At a robot's elbow a 40 mm cable sleeve comes in from the side and has to be carried and tied, against about 50 N as the joint swings. Taking the elbow axis as origin, with x forward and z up, the housing offers a flat upright pad with M5 threads at (101, 58) and (107, 24) mm; the sleeve's centre passes x = 156, z = 98 mm, standing 26 mm out from the pad's face and slanting in toward it. Coolant and chips reach it, and the yearly number is 1,500.

The sleeve runs ahead of the pad and out from it, so the bracket needs a plate that reaches forward and a shelf that stands out. Both come from one 2 mm blank of DC01 with a single 90° bend, which needs no tooling beyond the brake. It is tumbled and powder-coated.

The shelf is 55 mm wide and ends 42 mm out from the pad. Its top lies at z = 75, 3 mm below the sleeve. One tie slot is in the shelf near its outer edge, the other in the plate, along its sloping lower side, so a strap passed through both draws the sleeve down and inward.

With 50 N at 30 mm from the bend, the shelf has 50 × 30 / (55 × 2²/6) = 41 MPa, well under the 140 at which DC01 yields. The plate's lower corner is cut away on the slant, where it would carry nothing.

CAD program (CadQuery, mm):

```python
"""Elbow bracket. The elbow axis is x = z = 0; the pad's face is at y = -72, and out from it is -y."""

import cadquery as cq

CLEARANCE = {3: 3.4, 4: 4.5, 5: 5.5, 6: 6.6, 8: 9, 10: 11}
BRACKET_FACE = -72
ELBOW_BRACKET_SCREWS = [(101, 58), (107, 24)]  # M5

# A bent piece; its inside radius is its thickness.
thickness = 2
p, q = (122, 71), (177, 71)  # the bend's edge, in x and z
length = q[0] - p[0]
bend_radius = 2 * thickness  # outside

pad = cq.Workplane("XZ", origin=(0, BRACKET_FACE, 0))

panel = (
    pad.polyline([(100, 10), (116, 8), (177, 66), (177, 71), (90, 71)])
    .close()
    .extrude(thickness)
    .edges("|Y")
    .filter(lambda e: e.Center().x < 110)
    .fillet(5)
)
screw_holes = pad.pushPoints(ELBOW_BRACKET_SCREWS).circle(CLEARANCE[5] / 2).extrude(thickness)
slot = (
    pad.polyline([(136, 37), (160, 60), (157, 63), (133, 40)])
    .close()
    .extrude(thickness)
    .edges("|Y")
    .fillet(1)
)
panel = panel.cut(screw_holes).cut(slot)

bend = (
    cq.Workplane("XY", origin=(p[0], BRACKET_FACE, p[1]))
    .rect(length, -thickness, centered=False)
    .revolve(90, (0, -bend_radius), (1, -bend_radius))
)

# The flange runs out from the end of the bend.
flange_start = BRACKET_FACE - bend_radius
flange_bottom = p[1] + bend_radius - thickness
flange = (
    cq.Workplane("XY", origin=(p[0], flange_start - 38, flange_bottom))
    .box(length, 38, thickness, centered=False)
    .faces("<Y")
    .edges("|Z")
    .fillet(6)
)
flange_slot = (
    cq.Workplane("XY", origin=(p[0] + 24, flange_start - 32, flange_bottom))
    .box(8, 3, thickness, centered=False)
    .edges("|Z")
    .fillet(1)
)
flange = flange.cut(flange_slot)

result = panel.union(bend).union(flange)
```
